At the end of its 40 mm piston rod, a timber grab's cylinder needs an eye that turns on a pin between two tines.

What it has to do:

- Carry 96 kN of push and 65 kN of pull, reversing at every grip.
- Hold two wrapped bushes, each 39 mm outside and 30 mm long, on a 35 mm pin. Grease comes out of the pin at mid-length and must reach both.
- Fit between tines 66 mm apart and turn freely there.
- Join the rod squarely, with the rod's axis through the middle of the eye. The rod is alloy steel, and its end may be shaped to suit.
- Stay within 45 mm of the pin's axis, away from the rod.
- Work in rain and mud.

The yearly number is 300.

A short piece of thick tube is nearly an eye already, so I turn it from S355: 76 mm outside, 64 mm long, 1 mm clear of each tine. Under pull, the two sides carry 65,000 / (2 × 18.5 × 64) = 27 MPa.

The rod needs a flat to stand on. Milled 29 mm from the axis, the flat is 49 mm wide and leaves a land of at least 4.5 mm round the rod for the weld. A 12 mm pilot hole in its middle, 4.5 mm deep, takes a peg on the rod and centres it. The rod can then be bevelled down to that peg and welded almost through its whole section.

The bushes sit 1 mm inside each face, which leaves a 2 mm ring between them where the grease spreads. Their 39 mm seat is bored to size after welding, because the heat draws it out of round.

The part in build123d (millimetres):

```python
"""Rod eye."""

from build123d import *

PLATE = 10
MOUTH, SMALL_MOUTH = 1, 0.5  # chamfers that lead in the bushes and the rod's peg
PIN_D = 35
PIN_BUSH = (PIN_D, 39, 30)
ROD_PILOT_D = 12
ROD_PILOT = 4
ROD_EYE_D, ROD_EYE_WIDTH, ROD_EYE_FLAT = 76, 64, 29  # the flat leaves a land all round the rod
LOW = (Align.CENTER, Align.CENTER, Align.MIN)
HIGH = (Align.CENTER, Align.CENTER, Align.MAX)


def rims(part, d):
    return part.edges().filter_by(GeomType.CIRCLE).filter_by(lambda e: abs(2 * e.radius - d) < 0.001)


def make_sleeve(outside, bore, length, edge=1, mouth=MOUTH):
    with BuildPart() as sleeve:
        Cylinder(outside / 2, length, align=LOW)
        Hole(bore / 2)
        chamfer(rims(sleeve, outside), edge)
        if mouth:
            chamfer(rims(sleeve, bore), mouth)
    return sleeve.part


ROD_SOCKET = ROD_PILOT + 0.5

with BuildPart() as eye:
    add(make_sleeve(ROD_EYE_D, PIN_BUSH[1], ROD_EYE_WIDTH).moved(Pos(0, 0, -ROD_EYE_WIDTH / 2)))
    with Locations(Plane.YZ.offset(ROD_EYE_FLAT)):
        Box(ROD_EYE_D, ROD_EYE_D, PLATE, align=LOW, mode=Mode.SUBTRACT)
        Cylinder(ROD_PILOT_D / 2, ROD_SOCKET, align=HIGH, mode=Mode.SUBTRACT)
    chamfer(rims(eye, ROD_PILOT_D).group_by(Axis.X)[-1], SMALL_MOUTH)

result = eye.part
```
